This cover joins an upright cylinder to the oil-filled housing above it and traps oil to brake the piston. Origin: cylinder axis at the tube's top end, z up, x outward.

- Tube 40 x 45, O-ring sealed. Housing face at z 15, with a 46 mm seat 9.5 deep.
- M6 studs and screws pass at x ±22.5, y ±22.5.
- A 21.92 mm piston stem, with chain above it, rises to z 16.6.
- A loose ring, 30 across and 7 high, closes round the stem. It needs 1 mm of play sideways and 1 mm of lift against a roof. Its sealing face is 27 across. A snap ring for a 32 mm bore carries it.
- A needle with M8 x 0.75 thread and 4.9 mm body, waisted to 3 mm from 7.8 to 12 mm behind its tip, adjustable from the +x side, meters the trapped oil through a 2 mm seat and must not come out under pressure.

Trapped oil reaches 35 bar. The next cover stands 65 mm away. 800 a year.

I turn it from 6061 bar, mill the flats and anodise it. At 64 mm wide it leaves 1 mm to its neighbour. Spigots with O-ring grooves locate it in tube and housing.

The ring's room is 32 mm across with its roof at z 3, and the throat above is 24 mm, so the ring can follow the stem. The snap ring's groove lies right behind the tube's O-ring groove and leaves 1.55 mm of wall. At 35 bar that sees 3.5 × 16.85 / 1.55 = 38 MPa, which 6061 takes easily.

Trapped oil leaves by a 2 mm hole in the roof at x 14.7, just outside the ring's sealing face. It leads up to the needle's bore at half thickness, and through the 2 mm seat into the throat.

A 2 mm hole from below takes a pin that crosses beside the needle and stops it from being screwed out. It lies on the dry side of the O-rings, and the tube's end shuts the pin in.

The part in build123d (millimetres):

```python
"""Rod cover."""

from math import radians, tan
from build123d import *

M8_FINE = (8, 0.75, 7.25)
DRILL_PAST = 2  # pitches of drilled hole under a blind thread
DRILL_POINT = 140
REAM_STOCK, REAM_SHORT = 0.2, 0.6  # the drill under a reamer: so much thinner, so much deeper
SCREW_SEAT = {5: (5.5, 9.5, 5.2), 6: (6.6, 11, 6.3), 8: (9, 14, 8.2)}  # hole, counterbore, its depth
LEAD_IN = 0.5
SLIP = 0.06  # comes off a spigot
GROOVE_W = 2.7
GROOVE_DEPTH = 1.6
BORE = 40
ROD_SQUARE = 22.5  # tie rods and cover screws, each way from a cylinder's axis
SPIGOT_L, SPIGOT_GROOVE = 10, 5.5  # into each end of a tube
COVER_W, COVER_D, COVER_T, COVER_ROUND = 64, 62, 15, 80
NECK_D, NECK_L, NECK_GROOVE, NECK_BORE = 46, 9, 5, 36  # spigot into the housing
THROAT_D, RING_ROOM_D, RING_SEAT = 24, 32, 3  # the stem's way, the cushion ring's room and the height of its roof
NEEDLE_SEAT_D, NEEDLE_SEAT_X, NEEDLE_BORE, NEEDLE_BORE_END, NEEDLE_TAP = 2, 13.5, 5, 20.7, 9
NEEDLE_MOUTH = 0.4  # lead-in for the needle's O-ring
BYPASS_D, BYPASS_X = 2, 14.7
RING_H = 7
RING_LIFT = 1
KEEPER_D = 33.7
KEEPER_T = 1.14
NEEDLE_WAIST_AT = 7.8
NEEDLE_PIN_D = 2
NEEDLE_PIN_Y = 2.6
NEEDLE_PIN_HOLE = 13
SNAP_GROOVE_W = 1.3
RING_REST = RING_SEAT - RING_LIFT - RING_H
KEEPER_AT = RING_REST - KEEPER_T + SNAP_GROOVE_W / 2
NEEDLE_PIN_X = NEEDLE_SEAT_X + NEEDLE_WAIST_AT + NEEDLE_PIN_D / 2  # stops the needle as its tip leaves the seat


def groove(d, floor_d, middle, width):
    return [(d, middle - width / 2), (floor_d, middle - width / 2), (floor_d, middle + width / 2), (d, middle + width / 2)]


def ring_groove(bore, middle):
    return groove(bore - SLIP, bore - 2 * GROOVE_DEPTH, middle, GROOVE_W)


def low_edge(d, z, size=LEAD_IN):
    return [(d - 2 * size, z), (d, z + size)]


def high_edge(d, z, size=LEAD_IN):
    return [(d, z - size), (d - 2 * size, z)]


def low_mouth(d, z, size=LEAD_IN):
    return [(d + 2 * size, z), (d, z + size)]


def high_mouth(d, z, size=LEAD_IN):
    return [(d, z - size), (d + 2 * size, z)]


COVER_OUTSIDE = [*low_edge(BORE - SLIP, -SPIGOT_L), *ring_groove(BORE, -SPIGOT_GROOVE), (BORE - SLIP, 0), (COVER_ROUND, 0),
                 (COVER_ROUND, COVER_T), (NECK_D - SLIP, COVER_T), *ring_groove(NECK_D, COVER_T + NECK_GROOVE),
                 *high_edge(NECK_D - SLIP, COVER_T + NECK_L)]
COVER_INSIDE = [*low_mouth(RING_ROOM_D, -SPIGOT_L), *groove(RING_ROOM_D, KEEPER_D, KEEPER_AT, SNAP_GROOVE_W), (RING_ROOM_D, RING_SEAT),
                (THROAT_D, RING_SEAT), *high_mouth(THROAT_D, COVER_T), (NECK_BORE, COVER_T), *high_mouth(NECK_BORE, COVER_T + NECK_L)]


def half_section(outside, inside=None):
    inside = inside or [(0, outside[0][1]), (0, outside[-1][1])]
    with BuildSketch(Plane.XZ) as section:
        Polygon(*[(d / 2, z) for d, z in outside + inside[::-1]], align=None)
    return section.sketch


def point_length(d, point=DRILL_POINT):
    return d / 2 / tan(radians(point / 2))


def drill_depth(thread, depth):
    return depth + DRILL_PAST * thread[1]


def drilled(d, depth, point=DRILL_POINT):
    """A blind hole with its drill point, down from z = 0."""
    with BuildPart() as hole:
        revolve(half_section([(0, -depth - point_length(d, point)), (d, -depth), (d, 0)], [(0, 0)]), Axis.Z)
    return hole.part


def tapped(thread, depth, point=DRILL_POINT):
    with BuildPart() as hole:
        add(drilled(thread[2], drill_depth(thread, depth), point))
        Cylinder(thread[0] / 2, depth, align=DOWN)
    return hole.part


UP = (Align.CENTER, Align.CENTER, Align.MIN)
DOWN = (Align.CENTER, Align.CENTER, Align.MAX)
CUT = Mode.SUBTRACT

with BuildPart() as cover:
    revolve(half_section(COVER_OUTSIDE, COVER_INSIDE), Axis.Z)
    Box(COVER_W, COVER_D, COVER_ROUND, mode=Mode.INTERSECT)
    with GridLocations(2 * ROD_SQUARE, 2 * ROD_SQUARE, 2, 2):
        Hole(SCREW_SEAT[6][0] / 2)
    # the trapped oil's way: up the bypass beside the cushion ring, and through the needle's seat into the throat
    with Locations(Plane.YZ.offset(COVER_W / 2)), Locations((0, COVER_T / 2)):
        add(tapped(M8_FINE, NEEDLE_TAP), mode=CUT)
        CounterBoreHole(NEEDLE_SEAT_D / 2, (NEEDLE_BORE - REAM_STOCK) / 2, COVER_W / 2 - NEEDLE_SEAT_X, COVER_W / 2)
        Hole(NEEDLE_BORE / 2, COVER_W / 2 - NEEDLE_SEAT_X - REAM_SHORT)
    with Locations(Plane.YZ.offset(NEEDLE_BORE_END)), Locations((0, COVER_T / 2)):
        Cone(NEEDLE_BORE / 2, NEEDLE_BORE / 2 + NEEDLE_MOUTH, NEEDLE_MOUTH / tan(radians(30)), align=UP, mode=CUT)
    with Locations(Pos(BYPASS_X, 0) * Rot(180, 0, 0)):
        add(drilled(BYPASS_D, COVER_T / 2), mode=CUT)
    # for the needle's stop pin: on the dry side of the O-rings, over the tube's end
    with Locations(Pos(NEEDLE_PIN_X, NEEDLE_PIN_Y) * Rot(180, 0, 0)):
        add(drilled(NEEDLE_PIN_D, NEEDLE_PIN_HOLE), mode=CUT)

result = cover.part
```
